On the rear end of a servo motor's shaft, a nut clamps the resolver's rotor and the rear bearing's inner ring together in one line. A gap between those two has to be bridged.

- Gap: 5 mm, from the bearing's rear face to the resolver's hub. It sets the resolver's place along the shaft.
- Shaft in the gap: 12.49 mm diameter. The 15 mm bearing seat ends 0.5 mm inside the ring.
- Bearing inner ring: 21.4 mm outside, 15 mm bore with 0.6 mm chamfers.
- Resolver hub: 22 mm outside, 12.51 mm bore.
- Nut: M12 × 1, self-locking.
- All of it turns together; uneven clamping would bend the shaft.
- 10,000 a year.

Parallel faces matter more here than anything else, since any wedge in the stack bends the shaft when the nut is tightened. I turn a plain ring from free-cutting steel, part it off, and grind both faces parallel to 5 mm length.

The outside is 20 mm, inside the edge of the bearing's 21.4 mm inner ring, so the spacer cannot touch the seal. Beyond the ring's chamfer, contact runs from 16.2 to 20 mm diameter, which is 108 mm² of steel on steel.

The bore is 12.6 mm. It slides over the 12.49 mm shaft with 0.05 mm to spare all round, and leaves the centring to the bearing and the resolver. The ring is the same both ways round, so it cannot be fitted wrongly. Blackening keeps rust off in storage.

The model, in FreeCAD:

```python
"""Resolver spacer."""

import FreeCAD as App
import Part
from FreeCAD import Vector

FRONT_L = 49
SHEET_T = 0.5
SHEETS = 120
STACK_L = SHEETS * SHEET_T
SHIELD_L = 19.5
STACK_FRONT = -FRONT_L
STACK_REAR = STACK_FRONT - STACK_L
SHIELD_REAR = STACK_REAR - SHIELD_L
REAR_SHOULDER = -4  # from the rear shield's gasket face
REAR_BEARING_REAR = SHIELD_REAR + REAR_SHOULDER
RESOLVER_SET_BACK = 1
RESOLVER_SEAT = -8
RESOLVER_FRONT = SHIELD_REAR + RESOLVER_SEAT
RESOLVER_ROTOR_FRONT = RESOLVER_FRONT - RESOLVER_SET_BACK
SPACER_D, SPACER_BORE = 20, 12.6
SPACER_L = REAR_BEARING_REAR - RESOLVER_ROTOR_FRONT
outside = SPACER_D
bore = SPACER_BORE
length = SPACER_L

ring = Part.makeCylinder(outside / 2, length)
ring = ring.cut(Part.makeCylinder(bore / 2, length))

result = ring
Part.show(result)
```
